Inside a solenoid coil, a tube has to guide the moving plunger and keep the pilot air in. Air reaches 8 bar and can be damp; the outside may see splashing water.

Datum is the underside of the steel plate that holds the tube down; positive is toward the coil. The plate is 1.5 mm thick with a 9.1 mm hole, and the coil above it has a 9.1 mm bore too. Below the plate the plastic housing has a recess, 14.1 mm across and 1 mm deep, with a 9.5x1 O-ring in an 11.6 mm room under it.

The plunger is 7.2 mm across and moves 0.5 mm. Its magnetic pull crosses the gap to a fixed steel core. The core's 7.26 mm spigot fills the tube from 13 to 18 mm, and its 8.9 mm shoulder is joined to the tube's end, airtight. A vent, 1.2 mm across at the plunger, runs through the core to the open air; the plunger shuts it when pulled up.

One per valve, 20,000 valves a year.

The tube must not be magnetic. If it were, part of the coil's flux would run along its wall past the gap instead of pulling the plunger across it. 304 stainless steel meets this, welds to the core and stands damp air. It is turned from bar in one piece with its flange.

Between coil and plunger there is 0.95 mm on each side. The tube is 8.9 mm outside and 7.3 mm inside, so the wall takes 0.8 mm, with 0.1 mm clearance to the coil and 0.05 mm to the plunger. At 8 bar the wall sees 0.8 × 3.65 / 0.8 = 3.7 MPa.

The tube rises 18 mm above the datum, to the core's shoulder.

The flange is 13.8 mm across and 1 mm thick. It fills the recess's depth, covers the O-ring and is held by the plate. Air lifts it with π/4 × 11.6² × 0.8 = 85 N, which the plate takes.

CAD program (OpenSCAD, mm):

```openscad
// Guide tube.

$fn = 96;

GUIDE = 8.9;
GUIDE_BORE = 7.3;
GUIDE_L = 18;
FLANGE = 13.8;
FLANGE_T = 1;
eps = 0.01;

module guide() {
    difference() {
        union() {
            translate([0, 0, -FLANGE_T])
                cylinder(d = FLANGE, h = FLANGE_T);
            translate([0, 0, -FLANGE_T])
                cylinder(d = GUIDE, h = FLANGE_T + GUIDE_L);
        }
        translate([0, 0, -FLANGE_T - eps])
            cylinder(d = GUIDE_BORE, h = FLANGE_T + GUIDE_L + 2 * eps);
    }
}

guide();
```
